A six-rotor drone has a hub of two parallel plates, 50 mm apart inside. This is the upper one. Datum: hub centre, x and y in the plate.

- Four arm hinges below, each with M3 threads at (±79.7, ±52.1), (±84.2, ±59.9), (±102.3, ±39.1) and (±106.8, ±46.9). Cover their 8 mm pin heads at (±97, ±56), so that no pin can rise.
- Two leg blocks, 36 mm wide, from y = ±100 to ±200; M3 threads at (±14, ±106) and (±14, ±184).
- Six spacers with M3 threads, 104 mm from the centre, every 60° from +x.
- Above: four M4 mounts at (±75, ±75).
- Below the centre: a flight controller, 54 × 39 mm, hung on adhesive foam.
- Leads pass upward near (74, 0).
- Loads: 20 N m from each hinge in flight, 60 N m from each leg block in a hard landing.
- Outdoors; low mass matters. 10 a year.

The plate works mainly in its own plane. With 52 mm between the middles of the two plates, a landing moment of 60 N m becomes about 1,150 N of push. Shared by four M3 screws, that is 290 N each, or 48 MPa of bearing in 2 mm sheet. I therefore use 2 mm 6061-T6, laser-cut and anodised.

The outline is a hexagon, 129 mm to its corners before rounding. Four of the corners point at the hinges and cover the pin heads. Two tabs, 36 mm wide, follow the leg blocks out to 200 mm.

Six 44 mm windows at a radius of 74 mm take out about 49 g. They leave 30 mm of metal between neighbours and a solid middle of 52 mm radius, enough for the controller and its foam. The window on +x passes the leads. Screw holes are 3.4 and 4.5 mm, so four hinges, two blocks and six spacers can all line up.

The part in build123d (millimetres):

```python
"""Top plate."""

import math
from build123d import *

ARM_ANGLES = (30, 90, 150, 210, 270, 330)
FOLDING, FIXED = (0, 2, 3, 5), (1, 4)  # the two arms over the legs are rigid
M3_CLEAR = 3.4
M4_CLEAR = 4.5
ROOT_R, FOLD = 112, 60
FOLD_WAYS = (1, -1, 1, -1)  # 1: anticlockwise from above; the fork points halfway between spread and folded
WEB_SCREW, CHEEK_SCREW, FOOT_SCREW = (-12, 13), (-3, 13), (7, 5)
PLATE_T = 2
HUB_CORNER_R = 129
HUB_ROUND = 10
SPACER_R = 104
WINDOW_TOP = (74, 44)
BLOCK_END = 200
BLOCK_W = 36
BLOCK_SCREW_R = (106, 184)
BLOCK_SCREW_Y = 14
MOUNT_PITCH = 150


def polar(radius, angle):
    return radius * math.cos(math.radians(angle)), radius * math.sin(math.radians(angle))


def corners(width, length, centre=(0, 0)):
    return [(centre[0] + i * width / 2, centre[1] + j * length / 2) for i in (-1, 1) for j in (-1, 1)]


def on_arm(i, x, y):
    """A place given along and across arm i, in the hub's plan."""
    c, s = polar(1, ARM_ANGLES[i])
    return x * c - y * s, x * s + y * c


def on_fork(k, x, y):
    """A place given along and across the fork of the k-th folding arm, in the hub's plan."""
    c, s = polar(1, FOLD_WAYS[k] * FOLD / 2)
    return on_arm(FOLDING[k], ROOT_R + x * c - y * s, x * s + y * c)


def both_sides(*places):
    return [(x, side * y) for x, y in places for side in (1, -1)]


FORK_TOP_SCREWS, FORK_FOOT_SCREWS = both_sides(WEB_SCREW, CHEEK_SCREW), both_sides(WEB_SCREW, FOOT_SCREW)
FORK_TOP_HOLES, FORK_FOOT_HOLES = ([on_fork(k, *p) for k in range(len(FOLDING)) for p in screws] for screws in (FORK_TOP_SCREWS, FORK_FOOT_SCREWS))
BLOCK_SCREWS = [(r, side * BLOCK_SCREW_Y) for r in BLOCK_SCREW_R for side in (1, -1)]
BLOCK_HOLES = [on_arm(i, *p) for i in FIXED for p in BLOCK_SCREWS]
SPACER_HOLES = [polar(SPACER_R, angle - 30) for angle in ARM_ANGLES]
TOP_SCREWS = FORK_TOP_HOLES + BLOCK_HOLES + SPACER_HOLES


def holes(places, d):
    with Locations(*places):
        Circle(d / 2, mode=Mode.SUBTRACT)


def hub_plan():
    """A hexagon with a tab for each leg block."""
    with BuildSketch(mode=Mode.PRIVATE) as plan:
        RegularPolygon(HUB_CORNER_R, 6, rotation=ARM_ANGLES[0])
        fillet(plan.vertices(), HUB_ROUND)
        with Locations(*[Rot(0, 0, ARM_ANGLES[i]) * Pos(BLOCK_END / 2, 0) for i in FIXED]):
            RectangleRounded(BLOCK_END, BLOCK_W, 2)
    return plan.sketch


with BuildPart() as part:
    with BuildSketch():
        add(hub_plan())
        holes(TOP_SCREWS, M3_CLEAR)
        holes([polar(WINDOW_TOP[0], angle - 30) for angle in ARM_ANGLES], WINDOW_TOP[1])
        holes(corners(MOUNT_PITCH, MOUNT_PITCH), M4_CLEAR)
    extrude(amount=PLATE_T)

result = part.part
```
